- Front end of a servo motor: mounting flange, bearing seat and cover for the winding.
- Datum: flange face, z = 0, with z toward the stator.
- Adapter: bore 80, 4 deep; four M6 threads on a 100 mm circle. The bolts, 24 long with their heads, go in from behind, with the motor closed.
- Bearing 20 x 47 x 14, z = 4 to 18, the one that fixes the shaft endways.
- Stator: face at z = 53, 96 square, 120 over its cut corners. Two 4 mm dowels stand out 5 mm, at (44, 33) and (-44, -33); their distance scatters.
- Four M5 tie screws on a 102 mm circle come from the rear and end at z = 41.
- Winding head: 76 across from z = 31, widening from z = 46 to 79.6 across over the last 4 mm before the stator.
- IP65; earth passes to the stator here.
- 3,000 a year.

Corner recesses, a hollow for the winding and thin walls would mean milling away most of a block. At this volume a die pays, so the shield is cast in A380, with four slides for the corners.

Each recess runs from z = 10 to 41. Those 31 mm let a 24 mm bolt in from the side, and the floor, 41.8 off the axis, leaves room for a spanner. Behind it, a lug holds the tie screw's steel nut, cast in flush, so no thread is cut in aluminium. But the nuts are open to the recesses, and water can creep along their threads and the tie screws into the motor: left bare, they make the shield miss IP65. So once the tie screws are tight, and before the flange bolts go in, each nut and screw end is covered with oil-resistant, neutral-curing silicone sealant, out over the aluminium round it and at most 2 mm high. With a 1.6 mm washer in place, the bolt still has 31 - 24 - 1.6 - 2 = 3.4 mm to spare on its way in. Whoever loosens a tie screw must renew its cover.

Pilot and bearing seat are turned in one chucking, which keeps the shaft true to the flange. A lip behind and a circlip in front hold the bearing.

One dowel fits a round 3.98 hole. The other fits a slot of that width, 0.6 longer and pointing at the first, so scatter in distance does no harm. Both are tight across, and so carry the earth.

CAD program (build123d, mm):

```python
"""Front shield."""

import math
from build123d import *

FRAME, FRAME_CORNERS = 96, 120  # over the flats, over the cut corners
FRONT_L = 53
SLIDE = 0.02
STOCK, GATE_STOCK = 0.5, 0.8
DRAFT_IN = 1.3
DRAFT_BOSS = 2
DRAFT_PIN = 4
MOTOR_PILOT_D, MOTOR_PILOT_L, MOTOR_PCD, MOTOR_HOLE_D = 80, 3, 100, 7  # IEC flange: holes on 100, pilot 80 j6; it is drawn at 79.98, below j6, and must be turned to the tolerance
RECESS_FLOOR, RECESS_R, RECESS_FLARE, RECESS_SPAN = 41.8, 18.5, 48, (10, 41)  # the floor leaves room for a ring spanner
SPOT_D, SPOT_AT, LUG_R = 41, 64.3, 27.8  # the bolt seats, and the lugs as they stand inside
WALL, FRONT_WALL, RIB_T = 4, 5, 3
FRONT_BEARING, FRONT_BEARING_Z = (20, 47, 14), 4  # 6204
FRONT_HUB_D, FRONT_HUB_END, FRONT_LIP_D, FRONT_PILOT_BORE = 56, 22, 41, 72
FRONT_BORE_GROOVE = (49.5, FRONT_BEARING_Z - 1.85, 1.85)  # DIN 472
FRONT_SEAT_D, FRONT_SEAT_END = FRONT_BEARING[1] + SLIDE, FRONT_BEARING_Z + FRONT_BEARING[2]  # H7, with retaining compound, which holds when warm
FRONT_SEAT = [(FRONT_SEAT_D + 1, 0), (FRONT_SEAT_D, 0.5), (FRONT_SEAT_D, FRONT_SEAT_END)]
FRONT_PILOT = [(MOTOR_PILOT_D - 1, -MOTOR_PILOT_L), (MOTOR_PILOT_D - SLIDE, -MOTOR_PILOT_L + 0.5), (MOTOR_PILOT_D - SLIDE, 0)]
TIE_PCD = 102
TIE_NUT = (5, 8, 4.7)
NUT_PIN_D = 6  # the core pin's shoulder covers the nut's countersink, and keeps the melt from the thread
RECESS_BLEND, RECESS_EDGE_R, FLANGE_CHAMFER = 1.5, 0.8, 0.8
DOWEL_D = 4
DOWEL_DEPTH = 7
DOWEL_AT = [(44, 33), (-44, -33)]
DOWEL_TRAVEL = 0.6  # the first dowel goes into a round hole, and the second into a slot so much longer than wide
DOWEL_ANGLE = math.degrees(math.atan2(DOWEL_AT[0][1], DOWEL_AT[0][0]))  # of the line through both dowels
CORING_D, CORING_L, CORING_AT, CORING_FLOOR, LEAD_PIN_D = 6, 6, (48, 8.5), 3.5, 2.6  # blind holes that thin the corners


def slope(degrees):
    return math.tan(math.radians(degrees))


def polar(radius, degrees):
    return radius * math.cos(math.radians(degrees)), radius * math.sin(math.radians(degrees))


def four(pitch_circle, first=45):
    return [polar(pitch_circle / 2, first + 90 * k) for k in range(4)]


def corners(width, height):
    return [(a * width / 2, b * height / 2) for a, b in ((1, 1), (-1, 1), (-1, -1), (1, -1))]


def section(outside, bore=None):
    """Half section of a round piece; without a bore it is closed along the axis."""
    bore = bore or [(0, outside[0][1]), (0, outside[-1][1])]
    with BuildSketch(Plane.XZ) as half:
        Polygon(*[(d / 2, z) for d, z in [*outside, *bore[::-1]]], align=None)
    return half.sketch


def band(inner, outer, z, width):
    """Half section of a plain ring or groove."""
    return section([(outer, z), (outer, z + width)], [(inner, z), (inner, z + width)])


def octagon(flats, over_corners, z=0, radius=0):
    with BuildSketch(Plane.XY.offset(z)) as outline:
        Rectangle(flats, flats)
        Rectangle(over_corners, over_corners, rotation=45, mode=Mode.INTERSECT)
        if radius:
            fillet(outline.vertices(), radius)
    return outline.sketch


def post(d, z0, z1, draft):
    """A drafted boss or core pin: d across at z0, and wider toward z1."""
    with BuildPart() as cone:
        revolve(section([(d, z0), (d + 2 * abs(z1 - z0) * slope(draft), z1)]), Axis.Z)
    return cone.part


def drilled(d, depth, point=140):
    """A blind hole from z = 0 downward, with the drill's point."""
    with BuildPart() as hole:
        revolve(section([(d, -depth), (d, 0)], [(0, -depth - d / 2 / slope(point / 2)), (0, 0)]), Axis.Z)
    return hole.part


def front_room():
    """For the front winding head."""
    end = FRONT_L + GATE_STOCK
    with BuildPart() as room:
        with BuildSketch(Plane.XY.offset(end)) as outline:
            Rectangle(FRAME - 2 * WALL, FRAME - 2 * WALL)
            with Locations(corners(FRAME, FRAME)):
                Circle(LUG_R, mode=Mode.SUBTRACT)
            fillet(outline.vertices(), 3)
        extrude(amount=end - FRONT_WALL, dir=(0, 0, -1), taper=DRAFT_IN)
        fillet(room.faces().sort_by(Axis.Z)[0].edges(), 1)
        add(post(FRONT_HUB_D, FRONT_HUB_END, FRONT_WALL, DRAFT_BOSS), mode=Mode.SUBTRACT)
        add(ribs(FRAME, FRONT_WALL, FRONT_SEAT_END), mode=Mode.SUBTRACT)
    return room.part


def corner_recess():
    """Room for a flange bolt, in the frame's corner on +x; its sides and ends open outward by the slides' draft."""
    apex, rise = RECESS_FLOOR + RECESS_R - RECESS_R / math.sin(math.radians(RECESS_FLARE)), slope(DRAFT_BOSS)
    outer, nut = FRAME_CORNERS / 2, TIE_PCD / 2 - TIE_NUT[1] / 2 - 1
    with BuildPart() as recess:
        with BuildSketch(Plane.XZ):
            Polygon(*[(u, RECESS_SPAN[0] + 0.2 + (outer - u) * rise) for u in (0, FRAME)], *[(u, RECESS_SPAN[1] + (u - nut) * rise) for u in (FRAME, 0)], align=None)
        extrude(amount=FRAME, both=True)
        with BuildSketch() as outline:
            Polygon((apex, 0), *[(FRAME, side * (FRAME - apex) * slope(RECESS_FLARE)) for side in (-1, 1)], align=None)
            fillet(outline.vertices().sort_by(Axis.X)[0], RECESS_R)
        extrude(amount=FRONT_L, mode=Mode.INTERSECT)
        lug = recess.faces().sort_by(Axis.Z)[-1]
        fillet([edge for edge in lug.edges() if edge.center().X < FRAME - 1], RECESS_BLEND)
    return recess.part


def ribs(length, floor, top):
    """A cross of drafted ribs that stands on z = floor."""
    with BuildPart() as cross:
        with BuildSketch(Plane.XY.offset(top)):
            Rectangle(length, RIB_T)
            Rectangle(RIB_T, length)
        extrude(amount=abs(top - floor), dir=(0, 0, math.copysign(1, floor - top)), taper=-DRAFT_BOSS)
    return cross.part


def dowel_slot(width, z):
    """It points at the other dowel: its flanks clock the shield, and its length takes up the dowels' distance."""
    with BuildSketch(Plane.XY.offset(z)) as slot, Locations(DOWEL_AT[1]):
        SlotCenterToCenter(DOWEL_TRAVEL, width, rotation=DOWEL_ANGLE)
    return slot.sketch


def front_shield_casting():
    end = FRONT_L + GATE_STOCK
    with BuildPart() as casting:
        extrude(octagon(FRAME, FRAME_CORNERS, -STOCK, 1.5), end + STOCK)
        chamfer(casting.faces().sort_by(Axis.Z)[0].edges(), FLANGE_CHAMFER + STOCK)
        with PolarLocations(0, 4, 45):
            add(corner_recess(), mode=Mode.SUBTRACT)
        rims = casting.edges().filter_by(Axis.Z).filter_by_position(Axis.Z, *RECESS_SPAN)
        fillet([edge for edge in rims if max(abs(edge.center().X), abs(edge.center().Y)) > FRAME / 2 - 0.01], RECESS_EDGE_R)
        add(post(MOTOR_PILOT_D + 2 * STOCK, -MOTOR_PILOT_L - STOCK, -STOCK, DRAFT_BOSS))
        add(front_room(), mode=Mode.SUBTRACT)
        with BuildSketch(Plane.XY.offset(-STOCK)), PolarLocations(CORING_AT[0], 4, 45), Locations((0, CORING_AT[1]), (0, -CORING_AT[1])):
            SlotCenterToCenter(CORING_L, CORING_D)
        extrude(amount=RECESS_SPAN[0] - CORING_FLOOR + STOCK, taper=DRAFT_PIN, mode=Mode.SUBTRACT)
        with PolarLocations(CORING_AT[0] - 1, 4, 45), Locations((0, CORING_AT[1]), (0, -CORING_AT[1])):
            add(post(CORING_D - 0.8, RECESS_SPAN[1] + CORING_FLOOR, end, DRAFT_PIN), mode=Mode.SUBTRACT)
        with Locations([(a * u, b * v) for u, v in (DOWEL_AT[0], DOWEL_AT[0][::-1]) for a in (-1, 1) for b in (-1, 1)]):
            add(post(LEAD_PIN_D, FRONT_L - DOWEL_DEPTH + 0.5, end, DRAFT_PIN), mode=Mode.SUBTRACT)
        with Locations(four(MOTOR_PCD)):
            add(post(MOTOR_HOLE_D - 1.6, RECESS_SPAN[0] - 1.5, -STOCK, DRAFT_PIN), mode=Mode.SUBTRACT)
        add(post(FRONT_PILOT_BORE, 0, -MOTOR_PILOT_L - STOCK, 5), mode=Mode.SUBTRACT)
        add(post(FRONT_BEARING[1] - 1.6, FRONT_SEAT_END - STOCK, 0, DRAFT_BOSS), mode=Mode.SUBTRACT)
        add(post(FRONT_LIP_D, FRONT_SEAT_END - STOCK, FRONT_HUB_END, DRAFT_PIN), mode=Mode.SUBTRACT)
        # The tie screws' nuts are cast in, flush with the lugs; sealant, at most 2 high, covers them once the screws are tight
        with Locations(four(TIE_PCD)):
            add(post(NUT_PIN_D, RECESS_SPAN[1] + TIE_NUT[2], end, DRAFT_PIN), mode=Mode.SUBTRACT)
        with BuildSketch(Plane.XY.offset(RECESS_SPAN[1])), PolarLocations(TIE_PCD / 2, 4, 45):
            RegularPolygon(TIE_NUT[1] / 2, 6, major_radius=False)
        extrude(amount=TIE_NUT[2], mode=Mode.SUBTRACT)
    return casting.part


beyond = 2 * FRAME
with BuildPart() as shield:
    add(front_shield_casting())
    revolve(section([*FRONT_PILOT, (beyond, 0), (beyond, FRONT_L)]), Axis.Z, mode=Mode.INTERSECT)
    revolve(section(FRONT_SEAT), Axis.Z, mode=Mode.SUBTRACT)
    revolve(band(FRONT_LIP_D, *FRONT_BORE_GROOVE), Axis.Z, mode=Mode.SUBTRACT)
    with BuildSketch(Plane.XY.offset(RECESS_SPAN[0])), PolarLocations(SPOT_AT, 4, 45):
        Circle(SPOT_D / 2)
    extrude(amount=2, mode=Mode.SUBTRACT)
    with BuildSketch(), Locations(four(MOTOR_PCD)):
        Circle(MOTOR_HOLE_D / 2)
    extrude(amount=RECESS_SPAN[0], mode=Mode.SUBTRACT)
    with Locations((0, 0, FRONT_L)), Locations(DOWEL_AT[0]):
        add(drilled(DOWEL_D - SLIDE, DOWEL_DEPTH), mode=Mode.SUBTRACT)
    extrude(dowel_slot(DOWEL_D - SLIDE, FRONT_L), -DOWEL_DEPTH, mode=Mode.SUBTRACT)

result = shield.part
```
